- Six of these posts hold a robot's upper deck above its lower one; 6,000 are needed a year.
- Datum: top face of the lower deck. The upper deck's underside lies 48 mm above it.
- Lower end: a 4.2 mm hole in the 2 mm deck, with an M3 nut fixed in it. The nut's thread runs from 1.1 to 3.5 mm below the datum. There is 30 mm of free depth below, but no tool can reach in.
- Upper end: an M3 screw comes down through the deck and reaches 4 mm below its underside.
- Load: 19 N of compression each, plus knocks from the side.
- It must be tightened from above with a hand tool, in a dry room.

With no access from below, the post has to carry its own stud and offer a grip for a spanner. Hexagon bar gives that grip without milling. I use 5 mm C360 brass, which cuts cleanly, sawn to length and turned at both ends.

The M3 stud is 6 mm long, so it passes right through the nut. A relief of 2.3 mm diameter and 1.2 mm length lets the shoulder seat fully on the deck, and ends about where the nut's thread begins.

Five millimetres across flats still spans the 4.2 mm hole, and leaves 1 mm of wall round the upper M3 thread. That thread is 6 mm deep in an 8.5 mm drilled hole, so the screw can't bottom. Compression is slight: 19 N on that thin-walled end is under 2 MPa.

The model, in CadQuery:

```python
"""Standoff. Hexagon bar with an M3 stud below z = 0 and an M3 hole at the top."""

import math
import cadquery as cq

POST_L, POST_AF, POST_CHAMFER = 48, 5, 0.4
M3 = 3
M3_CORE = 2.5
STUD_L, RELIEF_D, RELIEF_W = 6, 2.3, 1.2  # stud through the lower deck
POST_THREAD, POST_DRILLED = 6, 8.5

corner, flat = POST_AF / math.sqrt(3), POST_AF / 2
point = M3_CORE / 2 / math.tan(math.radians(59))
hexagon = cq.Workplane("XY", origin=(0, 0, -STUD_L)).polygon(6, 2 * corner).extrude(STUD_L + POST_L)
post = (
    cq.Workplane("XZ")
    .polyline([
        (0, -STUD_L), (M3 / 2 - POST_CHAMFER, -STUD_L), (M3 / 2, POST_CHAMFER - STUD_L), (M3 / 2, -RELIEF_W),
        (RELIEF_D / 2, -RELIEF_W), (RELIEF_D / 2, 0), (corner, 0), (corner, POST_L - (corner - flat)), (flat, POST_L),
        (M3 / 2, POST_L), (M3 / 2, POST_L - POST_THREAD), (M3_CORE / 2, POST_L - POST_THREAD),
        (M3_CORE / 2, POST_L - POST_DRILLED), (0, POST_L - POST_DRILLED - point),
    ])
    .close()
    .revolve(360, (0, 0, 0), (0, 1, 0))
    .intersect(hexagon)
)

result = post
```
